This front half closes a tube pump's roller head and carries the rotor's front bearing; the tube is slid in over it from the front. In mm from the rotor's axis and forward of the joint with the rear half, the bearing, 19 outside, lies from 15 to 20 with a 1 mm wave washer ahead of it, the 10 mm shaft ends at 25, the rotor's 42 mm discs reach 13.5, and the pressure block above, which lifts, reaches 14.4. The rear half is 84 wide with 6.5 mm sockets at x ±15, y -37, through which 2.9 mm tapping screws come from behind to close the head; M4 threads behind it lie at ±31, -18; sprung 4 mm sliders move up and down at x ±37.5; and a second head may later stand at 26, on 4 mm dowels at ±25, -7. It takes 88 N down at the bearing, a hand's 50 N at its front edge, leaks and 70% ethanol; 3,000 a year.

One part must hold a bearing true, guide two sliders and leave the tube's way free. Injection moulding gives all of that in one piece at 3,000 a year, and glass-filled PPS is stiff and stands ethanol. Walls are 2.6 mm and the face 3 mm, so they cool evenly, with 0.6° of draft. The solid corners below and ahead of the sliders' channels, up to 6 mm thick, and the 5 mm shoulder ahead of the wave washer cool later and may sink.

The bearing seat is bored to 19.01 mm after moulding, so the outer ring can slide under the wave washer. Its pressure is only 88 / (19 × 5) = 0.9 MPa.

Above the sills the part begins 15 mm ahead of the joint, which leaves 0.6 mm to the block. There it narrows to a nose of 22 mm radius: enough to cover the 21 mm discs, and low enough for the tube to pass over.

Two 6.47 mm spigots fit the rear half's sockets and line the bearings up. Half-round notches at the joint drain leaks downwards. Two 4.06 mm holes, 8 mm deep, take a second head's dowels, which are glued in with epoxy. A dowel of 4.01 mm pressed into a 3.96 mm hole stretches it by 0.05 / 3.96 = 1.3%, while this plastic breaks at 1 to 2%, and sooner at a weld line, so the boss may split. At 4.06 mm the glue has a gap of 0.05 / 2 = 0.025 mm all round, and a hole that is moulded 0.03 mm small still clears the dowel; one of 4.02 mm would not.

CAD program (build123d, mm):

```python
"""Head front. The rotor's axis is x = y = 0, y runs up and z forward; the joint with the rear half lies at z = 25."""

from math import cos, radians, sin
from build123d import *

M4_HOLE = 4.5
POST_X = 31
POST_Y = 21
SCREW_Y = -18
DOWEL_X = 25
DOWEL_Y = -7
DOWEL_L = 18
HEAD_W = 84
HEAD_DOWN = 43
HEAD_FOOT_R = 24
BACK_Z, SPLIT_Z, FRONT_Z, HEAD_L = 10, 25, 40, 51
WALL, PLATE, RIB, DRAFT, PLAY = 2.6, 3, 2, 0.6, 0.2
CHEEK_Y, NOSE_R, NOSE_KNEE, SILL_Y, CORNER_Y = -8, 22, (26, 2), -13.4, -10  # the head's front
LUG_X = 15
LUG_Y = -37
SPIGOT_D = 6.47
SPIGOT_L = 2
DRAIN_X = 24
DRAIN_D = 6
GLUE_HOLE = 4.06  # for dowels of 4; a press fit would split the bosses
MAIN_BEARING = (10, 19, 5, 12.9)
WAVE = (18.6, 15.3, 0.25, 1)  # wave washer for a bearing of 19: outside, bore, sheet, working height
RETAINER_X, RETAINER_T, RETAINER_FOOT, RETAINER_UP, RETAINER_DOWN = 37.5, 4, -27, 8.5, 1  # travel for tubes of 4 to 11.1
STOP = (10, 2.5)
POD_Y = -31.5
POD_Z = 34
SPRING_D = 4.2
SPRING_SEAT = -29
HOUSING_D = MAIN_BEARING[1] + 0.01
UP, DOWN = (Align.CENTER, Align.CENTER, Align.MIN), (Align.CENTER, Align.CENTER, Align.MAX)
STANDING = (Align.CENTER, Align.MIN)
CUT = Mode.SUBTRACT
SIDES = (-1, 1)
POSTS, HEAD_SCREWS, DOWELS, LUGS = ([(-x, y), (x, y)] for x, y in ((POST_X, POST_Y), (POST_X, SCREW_Y), (DOWEL_X, DOWEL_Y), (LUG_X, LUG_Y)))


def head_foot(top):
    with BuildSketch() as foot:
        with Locations((0, -HEAD_DOWN)):
            Rectangle(HEAD_W, HEAD_DOWN + top, align=STANDING)
        fillet(foot.vertices().group_by(Axis.Y)[0], HEAD_FOOT_R)
    return foot.sketch


def head_pods():
    """The corners that house the retainers' springs."""
    with BuildSketch() as pods:
        with Locations((0, POD_Y)):
            Rectangle(HEAD_W, CHEEK_Y - POD_Y, align=STANDING)
        fillet(pods.vertices().group_by(Axis.Y)[0], 2.5)
    return pods.sketch


def head_nose():
    with BuildSketch() as nose:
        add(head_foot(CORNER_Y))
        with BuildLine():
            flank = Polyline((HEAD_W / 2, CORNER_Y), NOSE_KNEE, (NOSE_R * sin(radians(55)), NOSE_R * cos(radians(55))))
            RadiusArc(flank @ 1, (0, NOSE_R), -NOSE_R)
            Line((0, CORNER_Y), flank @ 0)
            mirror(about=Plane.YZ)
        make_face()
    return nose.sketch


def rotor_room(outline, lug_d):
    """The room inside the head's walls, between the retainers' channels and round the screws' lugs."""
    with BuildSketch() as room:
        add(outline)
        offset(amount=-WALL)
        Rectangle(2 * (RETAINER_X - RETAINER_T / 2 - PLAY - RIB), 200, mode=Mode.INTERSECT)
        with Locations([(i * (POST_X + 5), SCREW_Y) for i in SIDES]):
            SlotCenterToCenter(10, M4_HOLE + 2 * RIB, mode=CUT)
        with Locations([(i * LUG_X, LUG_Y - 5) for i in SIDES]):
            SlotCenterToCenter(10, lug_d, rotation=90, mode=CUT)
    return room.sketch


def channels(low, high=0):
    with BuildSketch() as pair:
        with Locations([(i * RETAINER_X, low) for i in SIDES]):
            Rectangle(RETAINER_T + 2 * PLAY, high - low, align=STANDING)
    return pair.sketch


def openings():
    """Between the head's halves: the tube's way over the sills, the windows for the retainers' stops, and the drains."""
    half, low, high = FRONT_Z - SPLIT_Z, RETAINER_FOOT - RETAINER_DOWN, RETAINER_FOOT + STOP[1] + RETAINER_UP
    with BuildPart() as gate:
        with BuildSketch(Plane.ZY.offset(-HEAD_W)):
            with Locations((SPLIT_Z, 0)):
                Polygon((0, SILL_Y), (4, SILL_Y + 0.2), (half, CORNER_Y), (half, 100), (-half, 100), (-half, CORNER_Y), (-4, SILL_Y + 0.2), align=None)
        extrude(amount=2 * HEAD_W)
        with BuildSketch(Plane.ZY.offset(RETAINER_X), Plane.ZY.offset(-RETAINER_X - HEAD_W / 2)):
            with Locations((SPLIT_Z, 0)):
                w = STOP[0] / 2 + PLAY
                Polygon((0, low - 0.06), (w, low), (w, high), (0, high + 0.06), (-w, high), (-w, low), align=None)
        extrude(amount=HEAD_W / 2)
        with Locations([Location((x, -HEAD_DOWN, SPLIT_Z), (90, 0, 0)) for x in (-DRAIN_X, 0, DRAIN_X)]):
            Cylinder(DRAIN_D / 2, 4 * WALL)
    return gate.part


bore, outside, wide, _ = MAIN_BEARING
floor = HEAD_L - PLATE
with BuildPart() as front:
    with BuildSketch(Plane.XY.offset(SPLIT_Z)):
        add(head_nose())
    extrude(amount=HEAD_L - SPLIT_Z, taper=DRAFT)
    chamfer(front.edges().group_by(Axis.Z)[-1], 2.5)
    with BuildSketch(Plane.XY.offset(SPLIT_Z)):
        add(head_pods())
        Rectangle(HEAD_W, 2 * -SILL_Y + 2, mode=CUT)
    extrude(amount=POD_Z - SPLIT_Z, taper=DRAFT)
    with BuildSketch(Plane.XY.offset(SPLIT_Z)):
        add(rotor_room(head_nose(), 7))
    extrude(amount=floor - SPLIT_Z, taper=DRAFT, mode=CUT)
    for low, high, end in ((SPRING_SEAT + 1, -20, POD_Z - WALL), (-23, 0, FRONT_Z)):
        with BuildSketch(Plane.XY.offset(SPLIT_Z)):
            add(channels(low, high))
        extrude(amount=end - SPLIT_Z, taper=DRAFT, mode=CUT)
    with BuildSketch(Plane.XY.offset(SPLIT_Z)):
        with Locations([(i * (RETAINER_X - 0.6), -19) for i in SIDES]):
            SlotOverall(15, 2.8, rotation=90)
    extrude(amount=floor - SPLIT_Z, taper=DRAFT, mode=CUT)
    with BuildSketch(Plane.XY.offset(SPLIT_Z)):
        add(channels(SPRING_SEAT, SPRING_SEAT + 2))
    extrude(amount=SPRING_D / 2 + PLAY, mode=CUT)
    add(openings(), mode=CUT)
    with Locations((0, 0, FRONT_Z)):
        Cone(outside / 2 + WALL, outside / 2 + WALL + 0.1, floor - FRONT_Z, align=UP)
        Cylinder(HOUSING_D / 2, wide + WAVE[3], align=UP, mode=CUT)
        Cylinder(WAVE[1] / 2, floor - FRONT_Z, align=UP, mode=CUT)
    with Locations([(x, y, HEAD_L) for x, y in DOWELS]):  # the dowels for a second head are glued in here
        Cone(4, 4.15, BACK_Z, align=DOWN)
        Hole(GLUE_HOLE / 2, DOWEL_L - BACK_Z)
    Hole(bore / 2 + 1)
    with Locations((0, 0, SPLIT_Z)):
        with Locations(HEAD_SCREWS):
            Cone(M4_HOLE / 2 + 0.15, M4_HOLE / 2 - 0.1, HEAD_L - SPLIT_Z, align=UP, mode=CUT)
        with Locations([(x, y, -SPIGOT_L) for x, y in LUGS]):
            Cylinder(SPIGOT_D / 2, SPIGOT_L, align=UP)
            Cone(1.25, 1.05, 22, align=UP, mode=CUT)

result = front.part
```
